Design the piston and rod of a double-acting air cylinder that works a gripper. z runs from the piston's back toward the rod's end; sizes in mm.

- Bore 19.05, hard-anodised and greased; stroke 4.2. O-ring 16 x 1.8.
- 10 bar at most on either side: 285 N pushing, 235 N pulling.
- At the rear stop the back rests on a pad 15 x 9 x 1, and air enters from the side at z 1 through a 1.5 hole.
- The front pad lies at z 11.2 when the piston is at the rear. Behind it a bronze guide with an 8 bore carries the rod.
- A driver seats at z 24. It has a centring recess 5 x 1.2 and an M3 thread.
- M3 x 25 screw from the back, head 5.5 x 2, on a copper washer 5.5 x 0.5.
- A ring magnet 6 x 3 x 2 lies flush in the back, read by a Hall sensor; no magnetic metal near it.
- 100 a year.

Stainless 303 turns easily, doesn't rust in damp air and hardly disturbs the magnet's field. Piston and rod are one turned piece, so lands, rod and spigot share an axis and no joint between them can leak.

The piston is 18.95 mm in diameter and 7 mm long. Its groove goes down to 16 mm, which leaves 1.53 mm for a 1.8 mm cord, a squeeze of 15 %. The first 2 mm of the back is reduced to 16.5 mm, so air from the side hole can spread at the rear stop.

The back is bored in two steps. The magnet sits in the first 2 mm, and a 5.7 mm pocket continues to 4.6 mm for screw head and copper washer. Together they take 4.5 mm. The screw passes through a 3.2 mm hole, and a key reaches it through the ring magnet.

The rod is 7.95 mm, a 0.05 mm running fit. At its end a 4.96 mm spigot, 1 mm long, centres the driver, and the shoulder takes the push.

CAD program (OpenSCAD, mm):

```openscad
// Piston.

$fn = 96;

eps = 0.01;
LEAD = 0.3;  // lead-in chamfer
BORE = 19.05;
PISTON_D = BORE - 0.1;
PISTON_L = 7;
RELIEF_D = 16.5;
RELIEF_L = 2;  // lets the air in behind the piston
SEAL_ROOT = 16;
SEAL_Z = 3.3;
SEAL_W = 2.4;
ROD_BORE = 8;
ROD_D = ROD_BORE - 0.05;
ROD_END = 24;
SPIGOT_BORE = 5;
SPIGOT_L = 1;
SPIGOT_D = SPIGOT_BORE - 0.04;
MAGNET_OD = 6;
MAGNET_T = 2;
MAGNET_SEAT = MAGNET_OD + 0.1;
POCKET_D = 5.7;
POCKET_DEPTH = 4.6;  // for the screw's head, which a key reaches through the magnet
PISTON_HOLE = 3.2;

// Half the section of a turned piece about z, through points [diameter, z].
module half_section(points) {
    polygon([for (p = points) [p[0] / 2, p[1]]]);
}

// The cutter for a hole with a lead-in, going up from z = 0.
module bored(d, depth, lead = LEAD) {
    translate([0, 0, -eps]) {
        cylinder(d = d, h = depth + eps);
        cylinder(r1 = d / 2 + lead + eps, r2 = d / 2, h = lead + eps);
    }
}

difference() {
    rotate_extrude()
        half_section([
            [0, 0], [RELIEF_D - 2 * LEAD, 0], [RELIEF_D, LEAD], [RELIEF_D, RELIEF_L], [PISTON_D - 2 * LEAD, RELIEF_L],
            [PISTON_D, RELIEF_L + LEAD], [PISTON_D, PISTON_L - LEAD], [PISTON_D - 2 * LEAD, PISTON_L], [ROD_D, PISTON_L],
            [ROD_D, ROD_END - 2 * LEAD], [ROD_D - 2 * LEAD, ROD_END], [SPIGOT_D, ROD_END],
            [SPIGOT_D, ROD_END + SPIGOT_L - LEAD], [SPIGOT_D - 2 * LEAD, ROD_END + SPIGOT_L], [0, ROD_END + SPIGOT_L]
        ]);

    // seal groove
    translate([0, 0, SEAL_Z])
        linear_extrude(SEAL_W)
            difference() {
                circle(d = BORE);
                circle(d = SEAL_ROOT);
            }

    bored(MAGNET_SEAT, MAGNET_T);
    translate([0, 0, -eps])
        cylinder(d = POCKET_D, h = POCKET_DEPTH + eps);
    translate([0, 0, -eps])
        cylinder(d = PISTON_HOLE, h = ROD_END + SPIGOT_L + 2 * eps);
}
```
